Plug-in circuit breakers grip a blade at their inner end; the outer end must be held down by something they can hook under. Please design that for one column of sixteen, pitch 25.4 mm.

x is measured from the panel's middle and z from the plastic deck. Each breaker sits at z 19 and ends at x 80. Its outer end has a recess 13 mm wide, from x 74.5 outward and from z 24 to 31. The breaker is tilted in under the hook, then swung down.

The deck takes 4.2 mm screws at x 91, 80 mm either side of the column's middle. M5 screws pass into the earthed box at x 91, 190 mm either side. The part is therefore earthed and must keep 12.7 mm from the live bar, whose edge is at x 62, and from the neutral bar, which starts at x 112.

Wires may tug each breaker with 50 N. Two columns per panel make 120,000 a year.

Sixteen hooks in a row can all come from one strip, so this is an angle of 1.5 mm galvanised steel, 406 mm long, made in a progressive die that bends the hooks and then the web.

The foot runs from x 82 to 98 and stays 14 mm from the neutral bar. The web stands at x 82, 2 mm outside the breakers, which gives them room to tilt. It is continuous up to z 19; above that only the hooks go on.

Each hook is 12 mm wide for the 13 mm recess. It reaches in to x 75.5, so 4.5 mm of it lies over the breaker and it stays 13.5 mm outside the live bar's edge. Its underside is at z 24.3, which leaves 0.3 mm of play.

With a 50 N tug right at the tip, 50 × 7.25 / 4.5 mm³ = 81 MPa, below the steel's 140 MPa yield. Two 5.5 mm and two 6.6 mm holes take the screws.

The model, in FreeCAD:

```python
"""Rail."""

import FreeCAD as App
import Part
from FreeCAD import Vector

T = 1.5  # steel sheet, and its inside bend radius
RIB_H = 19
PITCH, ROW_1 = 25.4, 126  # one-inch plug-in breakers
ROWS = [ROW_1 + i * PITCH for i in range(16)]
RAIL_X = 82
RAIL_SCREW_X = 91
RAIL_EDGE = 98
HOOK_W = 12
HOOK_Z = 5
HOOK_REACH = 6.5
HOOK_PLAY = 0.3
RAIL_L = 406
RAIL_MOUNT = 190
RAIL_FIX = 80


def folded(points, length, t=T):
    """Sheet folded square along a centre line in XZ, extruded evenly about y = 0."""
    a, b, c = [Vector(px, -length / 2, pz) for px, pz in points]
    u = (a - b).normalize()
    v = (c - b).normalize()
    centre = b + (u + v) * (1.5 * t)
    mid = (b - centre).normalize()
    profile = Part.Wire([
        Part.makeLine(centre - v * (2 * t), a - v * (t / 2)),
        Part.makeLine(a - v * (t / 2), a + v * (t / 2)),
        Part.makeLine(a + v * (t / 2), centre - v * t),
        Part.Arc(centre - v * t, centre + mid * t, centre - u * t).toShape(),
        Part.makeLine(centre - u * t, c + u * (t / 2)),
        Part.makeLine(c + u * (t / 2), c - u * (t / 2)),
        Part.makeLine(c - u * (t / 2), centre - u * (2 * t)),
        Part.Arc(centre - u * (2 * t), centre + mid * (2 * t), centre - v * (2 * t)).toShape(),
    ])
    return Part.Face(profile).extrude(Vector(0, length, 0))


x, z = RAIL_X + T / 2, RIB_H + HOOK_Z + HOOK_PLAY + T / 2
rail = folded([(RAIL_EDGE, T / 2), (x, T / 2), (x, RIB_H)], RAIL_L)
hook = folded([(x, RIB_H), (x, z), (RAIL_X - HOOK_REACH, z)], HOOK_W)
hooks = [hook.translated(Vector(0, (i - (len(ROWS) - 1) / 2) * PITCH, 0)) for i in range(len(ROWS))]
rail = rail.multiFuse(hooks).removeSplitter()
for y, d in ((RAIL_MOUNT, 6.6), (RAIL_FIX, 5.5)):
    for side in (-y, y):
        rail = rail.cut(Part.makeCylinder(d / 2, T + 2, Vector(RAIL_SCREW_X, side, -1)))

result = rail
Part.show(result)
```
